The rim of a driven shuttle wheel turns on two sealed bearings, 78 mm outside and 10 wide. Take a = 0 at the inboard bearing's inboard face, counted outward along the axle, in mm. The bearings lie at a 0 to 10 and 19 to 29, with a loose spacer between.

Inboard, a fixed flange of 82 diameter reaches from a −10 to −4, and a plate stands behind it at −10. Outboard, a face disc drives the rim. Its 77.9 spigot reaches in to a 29, its 107.6 boss seats at a 37, and its outer flange begins at a 46.3. Six M4 screws on a 98 circle enter the disc from inboard. An elastic tread, 6 thick and bonded on from a −7.5 to 45.5, brings the wheel to 130.

Worst load is 490 N with 7 N m, at up to 300 rpm. 1,200 a year.

Turning suits a ring whose bore and tread seat must run true. I start from thick 6061 tube and cut the bore and most of the seat in one set-up.

The load travels round the outer rings, which would creep in a loose bore, so the seat is 77.975 mm and grips them by 0.025. A 3 mm lip with a 73 mm opening stops the first bearing, and the disc's spigot closes the other end.

The outside is 118 mm, which leaves a 20 mm wall. It is that thick because the disc's screws run through it: their 8 mm counterbores keep 6 mm of metal toward the tread and 2 mm toward the inboard recess. This 86 mm recess clears the fixed flange by 2 mm around and 1 mm endways. Outboard, a 108 mm recess 9 mm deep takes the disc's boss. The rim is 54 mm wide, half a millimetre past the tread at each edge.

The part in CadQuery (millimetres):

```python
"""Rim."""

import cadquery as cq

CLEAR = {3: 3.4, 4: 4.5, 5: 5.5, 6: 6.6}
LEAD_IN = 0.5
PRESS = {13: 0.015, 16: 0.015, 28: 0.02, 78: 0.025}  # grip of an N7 bore on a bearing of this diameter
RIM_D = 118
RIM_A = (-8, 46)
WHEEL_BEARING = (60, 78, 10)  # on an h6 spindle
BEARING_A = (0, 19)
RIM_LIP_D, RIM_LIP_A, RIM_RECESS_D = 73, -3, 86
BOSS_D, BOSS_A = 108, 37
DISC_PCD, DISC_SCREW_A = 98, -1

seat = (WHEEL_BEARING[1] - PRESS[WHEEL_BEARING[1]]) / 2
rim = (
    cq.Workplane("XZ")
    .polyline([
        (RIM_RECESS_D / 2, RIM_A[0] + LEAD_IN),
        (RIM_RECESS_D / 2 + LEAD_IN, RIM_A[0]),
        (RIM_D / 2, RIM_A[0]),
        (RIM_D / 2, RIM_A[1]),
        (BOSS_D / 2 + LEAD_IN, RIM_A[1]),
        (BOSS_D / 2, RIM_A[1] - LEAD_IN),
        (BOSS_D / 2, BOSS_A),
        (seat + LEAD_IN, BOSS_A),
        (seat, BOSS_A - LEAD_IN),
        (seat, BEARING_A[0]),
        (RIM_LIP_D / 2, BEARING_A[0]),
        (RIM_LIP_D / 2, RIM_LIP_A),
        (RIM_RECESS_D / 2, RIM_LIP_A),
    ])
    .close()
    .revolve(360, (0, 0, 0), (0, 1, 0))
)

underside = cq.Plane(origin=(0, 0, RIM_A[0]), xDir=(1, 0, 0), normal=(0, 0, -1))
rim = (
    rim.copyWorkplane(cq.Workplane(underside))
    .polarArray(DISC_PCD / 2, 0, 360, 6)
    .cboreHole(CLEAR[4], 8, DISC_SCREW_A - RIM_A[0])
)

result = rim
```
